- Roll control surface on a cargo drone's outer wing, moving 25° up and 20° down.
- Datum: middle of the hinge line; x along it, y aft.
- Bay in the wing: 1,003 mm long. At the hinge the wing is 23 mm thick, and its surfaces close at 12° to a trailing edge about 110 mm behind.
- Hinges: 6 mm wide brackets at x = -440, 0 and 440, on one 3 mm steel rod. Their arms come from the front, 7 mm high, with eyes of 4.5 mm radius.
- A control horn is bonded underneath at 65 mm from the middle. Its foot is 22 mm wide and reaches from y = 2 to 52.
- Peak torque from the horn: 11 N m at neutral, about 17 at 25° up.
- Sun, rain, -20 to +60 °C, assembled at about 20 °C. The steel rod and the surface may expand differently.
- Yearly need: 120.

The section is the same from end to end, so one extruded ASA profile, sawn to 998 mm, gives nose, skins, webs and rod bore together. The length leaves 2.5 mm at each end of the bay.

The nose is an 11.5 mm radius about the hinge, so the gap to the wing stays constant as it turns. The walls are 0.8 mm. A web on the hinge line carries a 3.2 mm bore for the rod. A second web, 50 mm behind, supports the heel of the horn's foot, where thin skin alone would dent.

Slots through the nose admit the brackets. The middle one is 6.6 mm wide and locates the aileron. The outer ones are 10 mm, leaving 2 mm each side. Over 40 °C, ASA moves about 1.4 mm against steel at 440 mm, so equal narrow slots would jam.

The same growth sets the length. At the ends it is 1.6 mm, and the middle slot lets the aileron shift another 0.3 mm, so at +60 °C an end can move 1.9 mm. A 1,000 mm aileron would close its 1.5 mm gap and bind; at 998 mm, 0.6 mm of the gap remains.

The slots cut the front web, but the rear web keeps a closed cell behind them to carry torque.

The part in build123d (millimetres):

```python
"""Aileron."""

import math
from typing import NamedTuple
from build123d import *

class Panel(NamedTuple):
    """A straight-tapered lifting surface: x along its span, y aft, z = 0 on its chord plane."""
    root: tuple  # x, leading edge, trailing edge, height above the chord, depth below it
    tip: tuple
    noses: tuple  # proportions of the four nose radii, above and below
    wedges: tuple  # slope of the flat run to the trailing edge, above and below


class Flap(NamedTuple):
    """A control surface along a panel's trailing edge."""
    panel: Panel
    middle: float  # x of its middle at the trailing edge
    length: float
    radius: float  # of its nose, about the hinge
    hinges: tuple  # from its middle
    link: float  # plane of the pushrod, from its middle
    horn: float  # from the hinge down to the pushrod's pivot


BOND = 0.1  # glue line
GAP = 0.5  # between a shell and what passes through it
PLAY = 0.2
CAMBERED, FLAT, SYMMETRIC = (14, 55, 170, 450), (10, 14, 30, 120), (6, 22, 80, 560)
INCIDENCE = 2
CHORD = 590
BOOM_X = 846
HANGER_BAY = 22
ROOT_X, TIP_X = BOOM_X - HANGER_BAY / 2, 2430
ROOT_SECTION, TIP_SECTION = (0, CHORD, 60, 18.5), (50, 492, 46, 13.6)
CENTRE = Panel((BOND - ROOT_X, *ROOT_SECTION), (ROOT_X - BOND, *ROOT_SECTION), (CAMBERED, FLAT), (10, INCIDENCE))
OUTER = CENTRE._replace(root=(ROOT_X + GAP, *ROOT_SECTION), tip=(TIP_X, *TIP_SECTION))
FIN_ROOT = (1635, 2151, 22, 22)
FIN = Panel((0, *FIN_ROOT), (208, 2099, 2330, 12, 12), (SYMMETRIC, SYMMETRIC), (5.2, 5.2))
AILERON = Flap(OUTER, 1830, 998, 11.5, (-440, 0, 440), 60, 35)  # 5 shorter than its bay, so that it can grow in the heat
RUDDER = Flap(FIN, 86, 204, 7, (-52, 66), -84, 22)
FLAP_WALL, HORN_FOOT = 0.8, 50
HINGE_ROD = 3
HINGE_SLOT = 6.6
FLOATING_SLOT = 10


def sin(degrees):
    return math.sin(math.radians(degrees))


def cos(degrees):
    return math.cos(math.radians(degrees))


def tan(degrees):
    return math.tan(math.radians(degrees))


def flap_shape(flap):
    """The hinge's sweep, the droop of the flap's middle plane, its half angle, and its chord behind the hinge."""
    panel = flap.panel
    sweep = math.degrees(math.atan2(panel.tip[2] - panel.root[2], panel.tip[0] - panel.root[0]))
    upper, lower = (math.degrees(math.atan(tan(wedge) / cos(sweep))) for wedge in panel.wedges)
    return sweep, (upper - lower) / 2, (upper + lower) / 2, flap.radius / sin((upper + lower) / 2)


def flap_section(flap):
    """A hollow wedge (y, z) with a round nose and a web that carries the bore for the hinge rod;
    in ailerons and elevators a second web backs the heel of the horn's foot."""
    half_angle = flap_shape(flap)[2]
    with BuildSketch() as section:
        for radius, end, mode in ((flap.radius, 0.5, Mode.ADD), (flap.radius - FLAP_WALL, 1, Mode.SUBTRACT)):
            y, z, tail = radius * sin(half_angle), radius * cos(half_angle), radius / sin(half_angle) - end / tan(half_angle)
            with BuildLine():
                ThreePointArc((y, z), (-radius, 0), (y, -z))
                Polyline((y, -z), (tail, -end), (tail, end), (y, z))
            make_face(mode=mode)
        Rectangle(FLAP_WALL, 2 * flap.radius - FLAP_WALL)
        if flap is not RUDDER:
            with Locations((HORN_FOOT, 0)):
                Rectangle(FLAP_WALL, 2 * (flap.radius - HORN_FOOT * tan(half_angle)) - FLAP_WALL)
        Circle(HINGE_ROD / 2 + 1.2)
        Circle((HINGE_ROD + PLAY) / 2, mode=Mode.SUBTRACT)
    return section.sketch


def hinge_slots(flap):
    """The middle hinge locates an aileron or elevator; at the outer ones it grows and shrinks freely along its steel rod."""
    with BuildSketch() as slots:
        for x in flap.hinges:
            with Locations((x, -10)):
                RectangleRounded(FLOATING_SLOT if x and flap is not RUDDER else HINGE_SLOT, 36, 2.8)
    return slots.sketch


flap = AILERON

with BuildPart() as piece:
    extrude(Plane.YZ * flap_section(flap), amount=flap.length / 2, both=True)
    extrude(Rot(flap_shape(flap)[2], 0, 0) * hinge_slots(flap), amount=20, both=True, mode=Mode.SUBTRACT)

result = piece.part
```
